- Ties the two side plates of a small helicopter's frame together and carries one end of a flat deck. The decks hold batteries, electronics or a pump.
- The plates' inner faces are 70 mm apart. Each is 2 mm thick, with one 3.4 mm hole per bar end, 8 mm from the deck's face.
- The deck is 2 mm sheet with 3.4 mm holes 22 mm either side of the middle. Every deck lies on two bars.
- Worst load: about 50 N on one bar, from 4.1 kg of batteries in a hard pull-up.
- Some bars are fitted upside down, with the deck beneath.
- Rain and crop chemicals.
- 1,800 a year.

At 50 N the bar is hardly stressed, so its threads decide the section. M3 in an 8 mm wide bar leaves 2.5 mm of metal on each side. A height of 12 mm puts the end thread 8 mm below the deck and leaves 2.5 mm under it.

One screw per end would let a lone bar turn, but the deck joins two bars and stops that. The end threads are 7 mm deep, enough for an M3 × 8 screw through the plate. They stop short of the deck's threads, which run right through the bar.

The bar is the same from either end and works either way up, so one piece serves all six places. With 1,800 a year, plain 6061 flat bar milled to length is the cheapest start. The end threads are cut in a jig, and the bar is anodised against the spray.

The model, in build123d:

```python
"""Cross bar."""

import math
from build123d import *

Y = Vector(0, 1, 0)
Z = Vector(0, 0, 1)
LEFT, RIGHT = SIDES = (1, -1)


def tan(degrees):
    return math.tan(math.radians(degrees))


PITCH = {3: 0.5, 4: 0.7, 5: 0.8, 6: 1.0}  # ISO 261 coarse
FRAME_IN = 35
BAR_W, BAR_H, BAR_DROP, BAR_HOLE_Y = 8, 12, 8, 22


def drilled(d, at, way, depth, point=False):
    add(Solid.make_cylinder(d / 2, depth, Plane(at, z_dir=way)), mode=Mode.SUBTRACT)
    if point:
        add(Solid.make_cone(d / 2, 0, d / 2 / tan(59), Plane(Vector(at) + way * depth, z_dir=way)), mode=Mode.SUBTRACT)


def tapped(d, at, way, depth):
    """A blind thread, drilled three pitches deeper. A through thread is drilled() at its major diameter."""
    drilled(d, at, way, depth)
    drilled(d - PITCH[d], at, way, depth + 3 * PITCH[d], point=True)


def side_threads(d, places, depth):
    for x, z in places:
        for side in SIDES:
            tapped(d, (x, side * FRAME_IN, z), Y * -side, depth)


with BuildPart() as bar:
    with BuildSketch():
        Rectangle(BAR_W, 2 * FRAME_IN)
    extrude(amount=-BAR_H)
    side_threads(3, [(0, -BAR_DROP)], 7)
    for side in SIDES:
        drilled(3, (0, side * BAR_HOLE_Y, 0), -Z, BAR_H)

result = bar.part
```
